Two wiring cavities in an aluminium connector housing are open underneath and closed by one thin sheet cover. This part keeps dust and splashed water out of a cavity.

- Datum: changer axis, front towards -y. The right cavity is described; the left one mirrors it.
- A rebate, 1 mm deep and 1.5 mm wide, runs round the cavity. Its outer edge is a 9.75 mm radius about (11.5, -55) at the rear, and runs forwards to y = -70 between x = 1.75 and 24.5, with 8 mm corners.
- The cover is flat, about 1.2 mm thick, and held by four M3 screws, so it can't press hard.
- Loose wires with soldered ends lie in the cavity and must not rub on the cover.
- Needed: 400 a year, one kind for both sides if possible.

A thin cover on four screws would bow over hard rubber, so the seal must be soft. Closed-cell foam gives way easily and takes up no water. At 1.5 mm thick in a 1 mm rebate it is squeezed by a third.

I make it a full pad instead of a ring. A ring only 1.2 mm wide would be floppy and hard to lay into the rebate. The pad holds its own shape, and it also lies between the wires and the cover.

Its outline follows the rebate with 0.3 mm of room all round, which allows for the cut edge. It is flat and has no top or bottom, so the same piece turned over fits the other cavity.

A laser cuts it from sheet, with no die to make.

The part in build123d (millimetres):

```python
"""Cover gasket. A pad that seals a cavity at its rim and keeps the wires off the cover; the left one is turned over."""

from math import acos, atan2, cos, degrees, radians, sin
from build123d import *

CUT_PLAY = 0.3
CAVITY_FRONT = -68.5
CAVITY_SIDE = 23
CAVITY_R = 6.5
GASKET_T = 1.5
REBATE_W = 1.5
FACE_AT = [(-11.5, -55), (11.5, -55)]
INSERT_FLANGE = 16.4
KEY_SLOT = INSERT_FLANGE + 0.1


def polar(r, angle, beside=0):
    a = radians(angle)
    return r * cos(a) - beside * sin(a), r * sin(a) + beside * cos(a)


def way(angle):
    return Vector(*polar(1, angle), 0)


def cavity_plan(side, margin=0):
    """Outline of the left or right wiring cavity, grown by a margin: round at the rear, widened outward in front."""
    (x, y), rear, radius = FACE_AT[1], KEY_SLOT / 2 + margin, CAVITY_R + margin
    inner, outer, front = x - rear, CAVITY_SIDE + margin, CAVITY_FRONT - margin
    axis, corner = Vector(x, y), Vector(outer - radius, front + radius)
    apart = corner - axis
    normal = way(degrees(atan2(apart.Y, apart.X) + acos((rear - radius) / apart.length)))
    with BuildSketch() as sketch:
        with BuildLine():
            Line((inner, front + radius), (inner, y))
            RadiusArc((inner, y), axis + normal * rear, rear)
            Line(axis + normal * rear, corner + normal * radius)
            RadiusArc(corner + normal * radius, (outer - radius, front), radius)
            Line((outer - radius, front), (inner + radius, front))
            RadiusArc((inner + radius, front), (inner, front + radius), radius)
        make_face()
        if side < 0:
            mirror(about=Plane.YZ, mode=Mode.REPLACE)
    return sketch.sketch


with BuildPart() as gasket:
    extrude(cavity_plan(1, REBATE_W - CUT_PLAY), GASKET_T, dir=(0, 0, 1))

result = gasket.part
```
